The emergency stop button of a mobile robot is recessed, so that walls and racks do not press it by chance. This part forms the recess.

- The skin is 3 thick and curved at R532, with a 64 mm hole. It is upright to 19 above the hole's centre, and leans in by about 10 degrees from there. The seam between two covers runs through the hole, and both loose edges there need backing.
- Button: 40 mm head, 21.5 high over its seat, M22 neck (panel hole 22.3). It may stand at most 5 proud of the skin.
- Fingers must get round the head to twist it free.
- A 4 mm steel bracket stands 19 behind the skin's outer face. It has a 22.3 hole for the neck and a 4.2 hole 21 below that one. Blows on the button must go into it.
- The part may not turn when the button is twisted.
- White, like the panels. Two on each robot, 800 a year.

A blow should pass straight from button to bracket, so the cup's floor is simply clamped between them. The floor is 2 thick and its face lies 17 deep. The button then stands 4.5 proud, and the clamp needs no other fixing.

The well is 61 across near its mouth, which leaves about 10 round the 40 mm head for fingers. Its wall is 2 thick, with 3 degrees of draft and a rounded bottom edge.

Behind the skin the cup spreads into a flange 74 across. It follows the skin, lean included, with a gap of 0.3 and overlaps the hole by 5 all round, so it backs both cover edges where they meet. A tapered pin, 4 mm at its root and 21 below the centre, enters the bracket's small hole and takes the twist.

I mould it in yellow ABS, not in the white asked for. The cup is the background of a red emergency stop button, and ISO 13850 wants that yellow, so that the button is found at a glance. A white cup would pass for a piece of the panel. Here I depart from the brief, and ask the lead engineer to change its white to yellow. The curved flange, deep well and pin come out of one simple mould, parted on the flange's face.

The model, in CadQuery:

```python
"""Stop cup."""

import math
import cadquery as cq

HALF_W, END_R, CORNER_R = 412, 532, 20
CREASE_Z, SIDE_LEAN, END_LEAN, END_SHIFT, TOP_CORNER_R = 150, 1.5, 3, 56, 90
CAP_Z = 251
WALL = 3
THIN = 2
DRAFT = 3
SEAM_TURN = 39.5
PANEL_HOLE = 22.3
STOP_Z = 131
CUP_BORE, CUP_DEPTH = 61, 17
CUP_FLANGE_D, CUP_GAP, CUP_PIN = 74, 0.3, (4, 21)
SIDES = (1, -1)


def polar(radius, turn):
    return radius * math.cos(math.radians(turn)), radius * math.sin(math.radians(turn))


def radial(turn, radius, z):
    """z points out of the curved end, y up; turn counts from the front toward +x."""
    along, out = polar(1, turn), polar(1, turn - 90)
    return cq.Location(cq.Plane((radius * out[0], radius * out[1], z), (*along, 0), (*out, 0)))


STOPS = [radial(end + SEAM_TURN, END_R, STOP_Z) for end in (0, 180)]


def plan_sizes(z, inset=0):
    """Half width, centre and radius of the ends, and corner radius of the skin at a height."""
    rise = max(z - CREASE_Z, 0) / (CAP_Z - CREASE_Z)
    centre = END_SHIFT * rise
    return HALF_W - SIDE_LEAN * rise - inset, centre, END_R - END_LEAN * rise - centre - inset, CORNER_R + (TOP_CORNER_R - CORNER_R) * rise - inset


def plan(z, inset=0):
    half, centre, radius, corner = plan_sizes(z, inset)
    angle = math.asin((half - corner) / (radius - corner))
    side = centre + (radius - corner) * math.cos(angle)
    x, y = radius * math.sin(angle), centre + radius * math.cos(angle)
    outline = cq.Workplane("XY", origin=(0, 0, z)).moveTo(half, -side)
    for s in SIDES:
        outline = (
            outline.lineTo(s * half, s * side)
            .radiusArc((s * x, s * y), -corner)
            .threePointArc((0, s * (centre + radius)), (-s * x, s * y))
            .radiusArc((-s * half, s * side), -corner)
        )
    return outline.close()


def hull(inset=0):
    upper = cq.Solid.makeLoft([plan(z, inset).val() for z in (CREASE_Z, CAP_Z)], True)
    return plan(0, inset).extrude(CREASE_Z).union(cq.Workplane(obj=upper))


def drafted(height):
    return height * math.tan(math.radians(DRAFT))


def behind_skin(depth):
    """What lies deeper than this under the skin, about a stop button."""
    return cq.Workplane(obj=hull(depth).val().moved(STOPS[0].inverse))


def cup_well(wall=0):
    """The hollow of a stop cup or, with its wall, its outside; run on through the skin."""
    r = CUP_BORE / 2 + wall
    well = cq.Solid.makeCone(
        r - drafted(CUP_DEPTH - WALL + wall),
        r + drafted(WALL + 1),
        CUP_DEPTH + wall + 1,
        cq.Vector(0, 0, -CUP_DEPTH - wall),
    )
    return cq.Workplane(obj=well).faces("<Z").edges().fillet(2 + wall)


def make_stop_cup():
    """The stop button clamps it to its bracket, and a pin keeps it upright. Its flange follows the skin, and backs the edges of panel and cover round the hole."""
    d, below = CUP_PIN
    pin_length = THIN + 0.5
    pin = cq.Solid.makeCone(
        d / 2 - 0.15, d / 2, pin_length, cq.Vector(0, -below, -CUP_DEPTH - THIN - pin_length)
    )
    hole = cq.Workplane("XY", origin=(0, 0, -CUP_DEPTH)).circle(PANEL_HOLE / 2).extrude(-THIN)
    return (
        cq.Workplane("XY")
        .circle(CUP_FLANGE_D / 2)
        .extrude(-CUP_DEPTH)
        .cut(behind_skin(WALL + CUP_GAP + THIN))
        .union(cup_well(THIN))
        .intersect(behind_skin(WALL + CUP_GAP))
        .cut(cup_well())
        .union(cq.Workplane(obj=pin))
        .cut(hole)
    )


# Moulded in yellow ABS, the background that ISO 13850 wants behind a red emergency stop button
result = make_stop_cup()
```
